- Connects a lift motor to two saddles on a drone's 22 mm boom; the motor hangs below. Four per aircraft, 480 a year.
- Datum: motor axis; x along the boom.
- Motor, on the lower face: four M3 threads on a 25 mm circle at 45°; base 40 mm across. It draws cooling air from above.
- Saddles, on the upper face: M3 screws from above at x = ±15, y = ±16.5, reaching 3.8 mm below that face.
- Boom: its underside passes 0.2 mm above the upper face. A 3 mm dowel at x = 9.5 enters it to set the motor upright.
- Three motor leads leave the boom's underside by an 11 × 7.4 mm opening at x = −21.8 and enter the motor beside its base. A silicone grommet lines that opening and the plate below it.
- Surrounding fairing: 59 mm bore.
- Loads: 66 N upward thrust, 1.8 N m torque, vibration.
- Dust and dew.

Thrust presses the plate against the saddles, so a simple disc is strong enough; what matters is flatness, threads and air. I use 4 mm 6061-T6, laser-cut to 57.5 mm across, which leaves 0.75 mm all round in the fairing.

- The saddle screws thread into the plate itself and engage 3.8 mm, so no nuts are needed beside the motor.
- The motor screws are countersunk in the upper face, because raised heads would run into the saddles.
- Four slots, 11 × 7.4 mm, at radius 21.8 let air down to the motor. The two beside the boom carry most of it, as the boom lies over the other two. The leads pass through one of these, in a silicone grommet that keeps its edge from chafing them. A rim of about 3.2 mm remains outside.
- The 3 mm dowel hole is finished in a jig with the screw holes, because it decides how upright the motor stands.
- The centre has a 12 mm opening. Anodising protects against dew.

The part in FreeCAD (millimetres):

```python
"""Motor plate."""

import math
import FreeCAD as App
import Part
from FreeCAD import Vector

LEFT, RIGHT = 1, -1
SIDES = (LEFT, RIGHT)
BOOM_PIN, PLATE_PIN_X = (3, 10), 9.5  # dowel that sets the motor upright on the boom: diameter and length; its place along x
SADDLE_X = 15
SADDLE_Y = 16.5
MOTOR_PLATE, PLATE_D, MOTOR_CIRCLE = 4, 57.5, 25  # four M3 on a 25 circle
PLATE_EYE, PLATE_VENTS, VENT, COUNTERSINK = 12, 21.8, (11, 7.4), 6.8  # the phases pass one vent
MOTOR_HOLES = [(MOTOR_CIRCLE / 2 * math.cos(a), MOTOR_CIRCLE / 2 * math.sin(a)) for a in map(math.radians, (45, 135, 225, 315))]
SADDLE_HOLES = [(i * SADDLE_X, j * SADDLE_Y) for i in SIDES for j in SIDES]

plate = Part.makeCylinder(PLATE_D / 2, MOTOR_PLATE)
cuts = [Part.makeCylinder(PLATE_EYE / 2, MOTOR_PLATE)]

# vent slot on +x, its length along y
r = VENT[1] / 2
h = VENT[0] / 2 - r
x0, x1 = PLATE_VENTS - r, PLATE_VENTS + r
slot = Part.Wire([
    Part.LineSegment(Vector(x1, -h, 0), Vector(x1, h, 0)).toShape(),
    Part.Arc(Vector(x1, h, 0), Vector(PLATE_VENTS, h + r, 0), Vector(x0, h, 0)).toShape(),
    Part.LineSegment(Vector(x0, h, 0), Vector(x0, -h, 0)).toShape(),
    Part.Arc(Vector(x0, -h, 0), Vector(PLATE_VENTS, -h - r, 0), Vector(x1, -h, 0)).toShape(),
])
vent = Part.Face(slot).extrude(Vector(0, 0, MOTOR_PLATE))
cuts += [vent.rotated(Vector(0, 0, 0), Vector(0, 0, 1), a) for a in (0, 90, 180, 270)]

cuts += [Part.makeCylinder(1.5, MOTOR_PLATE, Vector(x, y, 0)) for x, y in SADDLE_HOLES]
cuts.append(Part.makeCylinder(BOOM_PIN[0] / 2, MOTOR_PLATE, Vector(PLATE_PIN_X, 0, 0)))
plate = plate.cut(cuts)

# 90 degree countersinks: as deep as their radius
sink = COUNTERSINK / 2
for x, y in MOTOR_HOLES:
    plate = plate.cut(Part.makeCylinder(1.7, MOTOR_PLATE, Vector(x, y, 0)))
    plate = plate.cut(Part.makeCone(0, sink, sink, Vector(x, y, MOTOR_PLATE - sink)))

result = plate
Part.show(result)
```
